The front end of a small stainless camshaft needs a bearing. The shaft works a pod latch: it swings through 285 degrees and back at 27 rpm, once each way per pod, in grease that is renewed yearly.

Take the rear face of the aluminium bearing cap as datum. The cap has a blind hole there, 8.00 mm across and 5 mm deep. The shaft's journal is 4.95 mm across and reaches 4.5 mm into it. An 8 mm shoulder on the shaft stands only 0.2 mm off the cap's face, so nothing may stand proud. Springs and cams press the journal sideways with up to 50 N. The bearing must stay put in the cap without a screw. We build 150 latches a year, each with one of these.

Fifty newtons on 4.95 x 4.5 mm of journal is 2.2 MPa, and at 27 rpm the surface barely moves. A greased plain bush is ample, and a rolling bearing would gain nothing at this speed. CuSn12 bronze suits the stainless shaft.

It is turned and reamed from bar: 5 mm bore, 5 mm long, so it ends flush with the cap and clears the shaft's shoulder. The outside is 8.03 mm, and that 0.03 mm of interference holds it. Pressing closes the bore by no more than the same 0.03 mm, so at least 0.02 mm of the 0.05 mm running play remains.

The end that enters first tapers from 7.6 mm over 0.6 mm, which starts it straight in the blind hole and keeps it from shaving the aluminium.

The part in OpenSCAD (millimetres):

```openscad
// Front bush. z = 0 is the end that enters first, at the floor of the cap's hole; the cap's rear face is at z = 5.

$fn = 96;

PRESS = 0.03;
CAM_JOURNAL_D = 5;
FRONT_BUSH_D = 8;
FRONT_BUSH_L = 5;

bore = CAM_JOURNAL_D;
outside = FRONT_BUSH_D;
length = FRONT_BUSH_L;

// A body of revolution about the z axis, from corners [diameter, z].
module turned(corners) {
    rotate_extrude()
        polygon([for (c = corners) [c[0] / 2, c[1]]]);
}

turned([
    [bore, 0],
    [outside - 0.4, 0],
    [outside + PRESS, 0.6],
    [outside + PRESS, length],
    [bore, length]
]);
```
